Someone will pull on the lead of a solar connector, and it has to withstand 80 N. Your part grips the cable's jacket and also presses a rubber seal onto it when the gland nut is tightened.

Take the floor of the housing's cup as zero and measure back along the cable:
- Cup: 11.2 mm in diameter at the floor, 11.4 mm at 5 mm. The part stands on this floor.
- Nut, fully tightened: a cone narrowing from 11.0 mm at 10.5 mm to 8.2 mm at 14 mm.
- Seal, inside your part: 8.8 mm in diameter as far as 4 mm, then tapering to 8.0 mm at its end, 11.5 mm.
- Cable: 6 mm, with a jacket 1.7 mm thick.

Before tightening, the cable and a contact up to 5.7 mm across must pass freely. Afterwards the grip stays closed for 25 years outdoors, at -40 to +85 °C. The material must be self-extinguishing. Make it for 1,000,000 pieces a year.

It must be open for assembly and closed for good afterwards, so this is a ring with eight bending claws, injection-moulded open. I use flame-retardant PA6 because the claws stay bent for 25 years, and polycarbonate can crack under lasting strain. Creep does not free the cable, since the nut's cone holds the claws in.

The base is 10.9 mm across, 0.15 mm a side clear of the cup. The claws are 9 mm long and 0.9 mm thick. The cone bends their tips in by 0.8 mm; as flat strips they strain by 1.5 x 0.9 x 0.8 / 9² = 1.3%.

The teeth start at 6.8 mm, clear of the cable, and close to 5.2 mm. They bite 0.4 mm into the 1.7 mm jacket. Their steep side faces the housing and resists a pull, which also draws the claws deeper into the cone. The 80 N must be proved by test.

Closing takes 0.63 mm from each slit at the tips. They are moulded 1.3 mm wide there, so the claws never jam against each other.

CAD program (FreeCAD, mm):

```python
"""Claw ring. Moulded open. The nut's cone bends the claws in: they squeeze the seal, and their teeth bite 0.4 into the jacket.

Drawn closed, as under the tightened nut; travel = 0 gives the shape to mould.
The floor of the housing's cup is at z = -5, and the cable runs back toward -z.
"""

from math import pi, radians, tan

import FreeCAD as App
import Part
from FreeCAD import Vector

DRAFT = 1
PLAY = 0.1
CUP_Z = -5
CONE_D = 8.2
CLAWS, CLAW_SLIT, CLAW_L, CLAW_T, CLAW_TIP_Z, CLAW_TRAVEL = 8, 1, 9, 0.9, -18, 0.8
TOOTH_D, TOOTH_L, GLAND_SEAL_D, LEAD_IN = 6.8, 1.5, 8.8, 0.8


def drafted(height, angle=DRAFT):
    return height * tan(radians(angle))


def turned(*profile):
    """A body of revolution about z, from (diameter, z)."""
    points = [Vector(diameter / 2, 0, z) for diameter, z in profile]
    face = Part.Face(Part.makePolygon(points + points[:1]))
    return face.revolve(Vector(0, 0, 0), Vector(0, 0, 1), 360)


def claw_bore(travel):
    """From the teeth to the rim, with the claws' tips bent in by travel."""
    teeth, heel = TOOTH_D - 2 * travel, CLAW_TIP_Z + TOOTH_L
    return [(teeth, CLAW_TIP_Z + LEAD_IN), (teeth, heel), (GLAND_SEAL_D - 2 * travel * (1 - TOOTH_L / CLAW_L), heel),
            (GLAND_SEAL_D + 2 * PLAY, CLAW_TIP_Z + CLAW_L), (GLAND_SEAL_D + 3 * PLAY, CUP_Z)]


def slit_outline(width, z):
    """A rectangle along x, across one side of the ring."""
    inner, outer = CONE_D / 4, CONE_D * 3 / 4
    points = [Vector(inner, -width / 2, z), Vector(outer, -width / 2, z),
              Vector(outer, width / 2, z), Vector(inner, width / 2, z)]
    return Part.makePolygon(points + points[:1])


travel = CLAW_TRAVEL

bore = claw_bore(travel)
slit = CLAW_SLIT + 2 * drafted(CLAW_L) - 2 * pi * travel / CLAWS
ring = turned(*bore, *[(inside + 2 * CLAW_T, z) for inside, z in reversed(bore[-2:])],
              (GLAND_SEAL_D + 2 * (CLAW_T - travel), CLAW_TIP_Z), (TOOTH_D + LEAD_IN - 2 * travel, CLAW_TIP_Z))
cutter = Part.makeLoft([slit_outline(slit, CLAW_TIP_Z), slit_outline(CLAW_SLIT, CLAW_TIP_Z + CLAW_L)], True, True)
ring = ring.cut([cutter.rotated(Vector(0, 0, 0), Vector(0, 0, 1), i * 360 / CLAWS) for i in range(CLAWS)])

# A claw, not a slit, lies on the x axis
result = ring.rotated(Vector(0, 0, 0), Vector(0, 0, 1), 180 / CLAWS)
Part.show(result)
```
